Design the pan that catches solvent under the wet parts of a refractive index detector, so that none runs to the electrics behind them. It lies on a flat steel deck.

Datum: the drain's centre, x to the right, y rearward. A spigot leads down from there through the deck; its neck, 6.9 mm across, sits in the pan's floor.

- A foam-insulated bench covers x -150 to -10, y -6 to 236. It stands in the pan on four posts 12 mm across, with M4 screws from below at x -100 and -60, y 38 and 158.
- A flush valve, 24 x 40 mm, stands at (75, 62), with M3 screws from below at y 47 and 77.

Screw heads on the deck begin at x -156, and nuts on the front wall end at y -11.5. A port's stub crosses the front edge 8 mm above the deck.

Expect water, methanol and acetonitrile at room temperature. We need 150 a year.

The pan must hold drips from everything above it and leak at none of its screw holes. I vacuum form it from polypropylene, which stands these solvents and lets a spigot of the same plastic be welded in. At 150 a year a simple hollow tool is enough.

It is 250 x 251.5 mm at the rim, so the bench and the valve both stand inside it. It clears the screw heads by about 1 mm. The rim is 7 mm high, which passes under the port's stub.

The wall is 1.7 mm. Forming asks for 2° of draft, 5 mm corners and a 2.5 mm radius round the floor.

The floor stays flat, so that the posts and the valve clamp it against the deck and cover the 4.5 and 3.4 mm screw holes. The drain hole is 7 mm. A flat floor doesn't drain dry, and a film of solvent will stay behind. It reaches the feet of the posts and the valve, and methanol creeps between dry, hard faces, so as drawn the pan can leak at its six screw holes. Before it is made, each screw must get a PTFE washer 0.5 mm thick on the pan's floor, 12 mm across under the posts and 7 mm across under the valve.

The part in CadQuery (millimetres):

```python
"""Drip pan."""

import cadquery as cq

SIDES = (-1, 1)
CLEAR = {2.5: 2.9, 3: 3.4, 4: 4.5}
FOOT_H = 10
SHEET = 1.5
FLOOR = FOOT_H + SHEET
LEAK_WALL = 1.7
PILLAR = (12, 32)
CARRIER_Z = FLOOR + PILLAR[1] + SHEET
PAN_X, PAN_Y, PAN_H, PAN_Z = (-145, 105), (47.5, 299), 7, CARRIER_Z + LEAK_WALL  # drip pan under all that is wet behind the wall
PAN_DRAIN_AT = (10, 58)
PAN_DRAIN = (7, 9, 6)
BENCH_AT = (-70, 66)
BENCH_FEET = [(s * 20, y) for s in SIDES for y in (30, 150)]
FLUSH_AT, FLUSH_SCREWS = (85, 120), [(0, s * 15) for s in SIDES]


def shifted(points, by):
    """A hole pattern moved to a place."""
    return [(by[0] + u, by[1] + v) for u, v in points]


BENCH_SCREWS = shifted(BENCH_FEET, BENCH_AT)


def drip_pan_body(wall):
    """The outside of the pan, or with a wall the room in it."""
    size = (PAN_X[1] - PAN_X[0] - 2 * wall, PAN_Y[1] - PAN_Y[0] - 2 * wall)
    rim = cq.Plane(
        origin=(sum(PAN_X) / 2, sum(PAN_Y) / 2, CARRIER_Z + PAN_H),
        xDir=(1, 0, 0),
        normal=(0, 0, -1),
    )
    outline = cq.Sketch().rect(*size).vertices().fillet(5 - wall).reset()
    return (
        cq.Workplane(rim)
        .placeSketch(outline)
        .extrude(PAN_H - wall, taper=2)
        .faces("<Z")
        .edges()
        .fillet(2.5 - wall)
    )


PAN_HOLES = [(CLEAR[4], BENCH_SCREWS), (CLEAR[3], shifted(FLUSH_SCREWS, FLUSH_AT)), (PAN_DRAIN[0], [PAN_DRAIN_AT])]


def make_drip_pan():
    """It leads leaks away from the electrics; the bench's posts and the flush valve clamp it, and cover its screw holes.

    The drain's centre, the brief's datum, lies at x 10, y 58 here, and the deck's top at z 45.
    """
    pan = drip_pan_body(0).cut(drip_pan_body(LEAK_WALL))
    for d, places in PAN_HOLES:
        holes = (
            cq.Workplane("XY", origin=(0, 0, PAN_Z))
            .pushPoints(places)
            .circle(d / 2)
            .extrude(-LEAK_WALL)
        )
        pan = pan.cut(holes)
    return pan


result = make_drip_pan()
```
